On the left side of a toy cannon, a bracket ties the pellet hopper to the breech, so that the hopper stays put when the robot is knocked about indoors. Both neighbours present flat faces in one upright plane. The breech has a socket there, 8.2 mm square and 4.2 mm deep, in the middle of a flat 21 mm long and 22 mm high. From the socket's centre, the hopper's round hole, 3.8 mm wide and 1.2 mm deep, lies 7 mm to the rear and 24.5 mm up. A matching bracket on the right shares the load: hopper, cover and pellets, about 20 g. The hopper rests on the breech's top and is glued to the left bracket only, so that the breech's right half still comes off. The outside is free. The club builds 20 cannons a year.

About 0.2 N of weight hardly loads the bracket, so what matters is that it locates the hopper and is easy to print and glue. It is a PLA plate 3.6 mm thick, printed with its outer face on the bed and the key and peg pointing up, without supports.

The 8 mm key is square, because on a round one arm and hopper could tilt together before the glue sets. It goes 4 mm deep with 0.1 mm of play a side, and its end is chamfered to find the socket. A round disc of 9.5 mm radius surrounds it, gives the glue a broad face and stays within the breech's flat.

The peg for the hopper is 3.6 mm thick and only 1 mm long, for the shallow hole. At 1.2 mm it would fill the hole's whole depth, and glue or a rough end could hold the blade off the hopper; at 1 mm it leaves 0.2 mm for them. From the disc the plate rises as a slanted blade with rounded corners, and the outer edges are chamfered by 0.7 mm for the hand.

CAD program (build123d, mm):

```python
"""Left arm. x runs to the rear and z up from the socket's centre; y = 0 is the cannon's middle plane, and the face that is glued lies at y = -18.3."""

import functools
from build123d import *

LEAD_IN = 0.4
ARM_BOSS_R, ARM_T = 9.5, 3.6
ARM_OUTLINE = [(-4.6, 5), (2.6, 28.6), (7, 30), (12.8, 27.6), (7.4, 5)]
ARM_KEY, ARM_KEY_DEPTH, ARM_PEG, ARM_PEG_D, ARM_PEG_DEPTH = 8, 4, (7, 24.5), 3.6, 1  # key and peg end 0.2 short of their holes' floors
HOPPER_W = 36.6


def side_plane(y):
    """The plane at y in which side views are drawn; it is extruded toward -y."""
    return Plane.XZ.offset(-y)


@functools.cache
def make_left_arm():
    face = -HOPPER_W / 2
    with BuildPart() as arm:
        with BuildSketch(side_plane(face)) as shape:
            Polygon(*ARM_OUTLINE, align=None)
            fillet(shape.vertices().sort_by(Axis.Y)[-1], 9)
            fillet([shape.vertices().sort_by_distance((*ARM_OUTLINE[k], 0))[0] for k in (1, 3)], 1.5)
            Circle(ARM_BOSS_R)
        extrude(amount=ARM_T)
        chamfer(arm.faces().sort_by(Axis.Y)[0].edges(), 0.7)
        with BuildSketch(side_plane(face)):
            Rectangle(ARM_KEY, ARM_KEY)
        extrude(amount=-ARM_KEY_DEPTH)
        chamfer(arm.faces().sort_by(Axis.Y)[-1].edges(), LEAD_IN)
        with BuildSketch(side_plane(face)):
            with Locations(ARM_PEG):
                Circle(ARM_PEG_D / 2)
        extrude(amount=-ARM_PEG_DEPTH)
    return arm.part


result = make_left_arm()
```
